A wire shelf for flower pots has one of these along its front edge and one along its rear. 80,000 are needed a year.

- Four cross rods of 5 mm butt against it and are welded, at 87 and 261.5 mm either side of its middle.
- The front one is held up only at the outer cross rods, 523 mm apart. After the deck wires have taken their share, it carries 20 N spread along that span and may sag 6.5 mm at most, taken with free ends; the shelf's stiff corners will reduce this.
- A heavy pot at the front edge can put 25 N on its middle. No permanent bend is allowed.
- The rear one is also the shelf's hinge pin. The bearings will be made to suit it, so it must be round and smooth.
- When raised, the shelf passes between fittings 532 mm apart.
- Hands grip the front one to lift the shelf.
- Mass: 0.1 kg at most.
- Outdoors, coated after welding.

Sag decides the diameter. For 5 mm steel rod, 5 × 20 × 523³ / (384 × 210,000 × 30.7) = 5.8 mm. A 4.5 mm rod would sag 8.8 mm, and a 6 mm rod would weigh 0.12 kg. The 5 mm rod weighs 0.08 kg.

The pot at the edge decides the grade: 25 × 523 / 4 / 12.3 = 266 MPa. That would bend S235, so the rod is S355.

It is 528 mm long, enough to cover the full width of the outer cross rods and pass the fittings with 2 mm at each end. The same rod serves front and rear.

It is straightened and cut from coil, which gives the round, plain surface that the hinge needs. Both ends have a 0.5 mm chamfer for the hands.

CAD program (OpenSCAD, mm):

```openscad
// Long rod, along z from one end at z = 0; its middle is at z = 264.

$fn = 96;

END_CHAMFER = 0.5;               // on free ends of wire
SHELF_L = 528;
FRAME_D = 5;

module long_rod() {
    rotate_extrude()
        polygon([
            [0, 0],
            [FRAME_D / 2 - END_CHAMFER, 0],
            [FRAME_D / 2, END_CHAMFER],
            [FRAME_D / 2, SHELF_L - END_CHAMFER],
            [FRAME_D / 2 - END_CHAMFER, SHELF_L],
            [0, SHELF_L]
        ]);
}

long_rod();
```
